The nose carries a sliding bumper and a scanner ahead of a vehicle's front bulkhead. Datum: bulkhead face, vehicle middle, underside of the nose; x forward, z up.

- Bulkhead: M6 nuts at y ±100, z 77.5 and 125.5. Its cable opening, y ±60 and z 37.5 to 125.5, stays free.
- Bumper rods: 12 mm, at y ±93, z 16.5. Their ball-bush blocks have the axis 15 above their feet, centres at x 26 and 98, and M5 threads on 26 by 30.5.
- Springs of 16 outer diameter push back on a face at x 120. Collars of 22 stop against the face at x 0.
- Scanner housing: 141 wide, underside at z 26.5, on M4 spacers at x 80 and 110, y ±52.
- Two separate 2 mm side plates at y ±115 to 117 join the nose and bring in up to 1.7 kN rearward from the bumper's hard stop.

300 a year.

One bent sheet can give every face asked for: a floor for the bush blocks, a back wall for the bulkhead and a front wall for the springs. I use 1.5 mm S235 because the side plates are welded in.

The back wall is 136 mm high to reach the upper screws. Both walls are cut down to an 18 mm sill between y ±74. This leaves the cable opening free and lets the scanner housing sit between the front wall's horns, which rise to 34 mm. The rods pass through 13 mm holes, small enough for the 16 mm springs and 22 mm collars to bear on the rims.

The floor has an 84 by 84 mm window. Beside it a strip 77 mm wide remains; less two 5.5 mm screw holes that is 99 mm², so 1.7 kN on one side plate gives about 17 MPa on average. The plate stands 38 mm outside the middle of that section, and the bending adds about 52 MPa at the strip's outer edge. Even if the floor took the load alone, that makes about 69 MPa, against a yield strength of 235 MPa. The front wall is 230 mm wide and fits between the side plates, while floor and back wall run on to 238 mm beneath and behind them.

The part in build123d (millimetres):

```python
"""Nose."""

from math import cos, radians, sin
from build123d import *

AXLE_X = 44  # drive axle, under the middle of the shell
CLEARANCE = 25
CLEAR = {3: 3.4, 4: 4.5, 5: 5.5, 6: 6.6, 8: 9}
PAN_T = 1.5
FLOOR_Z = CLEARANCE + PAN_T
MEMBER_X = 200
NOSE_L, NOSE_W, NOSE_T, NOSE_BACK, NOSE_FRONT, NOSE_SILL, NOSE_HORN_Y = 120, 238, 1.5, 136, 34, 18, 74
NOSE_AT, NOSE_Z_TOP = AXLE_X + MEMBER_X, FLOOR_Z + NOSE_T
GUSSET_Y = 115
NOSE_SCREWS = [(y, z) for y in (-100, 100) for z in (104, 152)]
BUSH_AXIS = 15
BUSH_SCREWS = (26, 30.5)
BUSH_X = (342, 270)
ROD_Y = 93
ROD_Z = NOSE_Z_TOP + BUSH_AXIS
ROD_HOLE = 13
SCANNER_X = 339
HOOD_LEGS = (30, 104)
SIDES = (1, -1)  # left and right, or front and rear


def mirrored(half):
    """An outline from its right half."""
    return [*half, *[(-x, y) for x, y in reversed(half)]]


def bend(plane, start, end, t, angle=90):
    """Bends the sheet on that plane along its edge from start to end, at an inside radius of one thickness.

    The flange lies to the left of the edge and a positive angle folds it up. Its plane is returned:
    the origin in the middle of the bend's end, y leading away from the bend.
    """
    a, b = plane.from_local_coords(start), plane.from_local_coords(end)
    along, up = (b - a).normalized(), plane.z_dir
    reach = 2 * t if angle > 0 else -t
    centre = (a + b) / 2 + up * reach
    revolve(Face(Wire.make_polygon([a, b, b + up * t, a + up * t])), Axis(centre, along if angle > 0 else -along), abs(angle))
    turned = up * cos(radians(angle)) - up.cross(along) * sin(radians(angle))
    return Plane(centre - turned * reach, x_dir=along, z_dir=turned)


t, half, near, far, under = NOSE_T, NOSE_W / 2, 2 * NOSE_T, NOSE_L - 2 * NOSE_T, FLOOR_Z + 2 * NOSE_T

def wall(plane, outer, height, holes):
    """Two horns on a low sill; the rods pass through the horns."""
    with BuildSketch(plane) as outline:
        Polygon(*mirrored([(outer, 0), (outer, height - 2 * t), (NOSE_HORN_Y, height - 2 * t), (NOSE_HORN_Y, NOSE_SILL - 2 * t)]), align=None)
        fillet(outline.vertices().filter_by(lambda v: v.Y > 0.1), 3)
        for y, z, d in [(s * ROD_Y, ROD_Z, ROD_HOLE) for s in SIDES] + holes:
            with Locations((y, z - under)):
                Circle(d / 2, mode=Mode.SUBTRACT)
    return outline.sketch

with BuildPart() as nose:
    with BuildSketch():
        with Locations((NOSE_L / 2, 0)):
            Rectangle(far - near, NOSE_W)
            RectangleRounded(NOSE_L - 36, 84, 12, mode=Mode.SUBTRACT)
        with Locations((SCANNER_X - NOSE_AT, 0)), GridLocations(*HOOD_LEGS, 2, 2):
            Circle(CLEAR[4] / 2, mode=Mode.SUBTRACT)
        with Locations(*[(x - NOSE_AT, s * ROD_Y) for x in BUSH_X for s in SIDES]), GridLocations(*BUSH_SCREWS, 2, 2):
            Circle(CLEAR[5] / 2, mode=Mode.SUBTRACT)
    extrude(amount=t)
    extrude(wall(bend(Plane.XY, (near, -half), (near, half), t), half, NOSE_BACK, [(y, z, CLEAR[6]) for y, z in NOSE_SCREWS]), t)
    extrude(wall(bend(Plane.XY, (far, GUSSET_Y), (far, -GUSSET_Y), t), GUSSET_Y, NOSE_FRONT, []), t)

result = nose.part
```
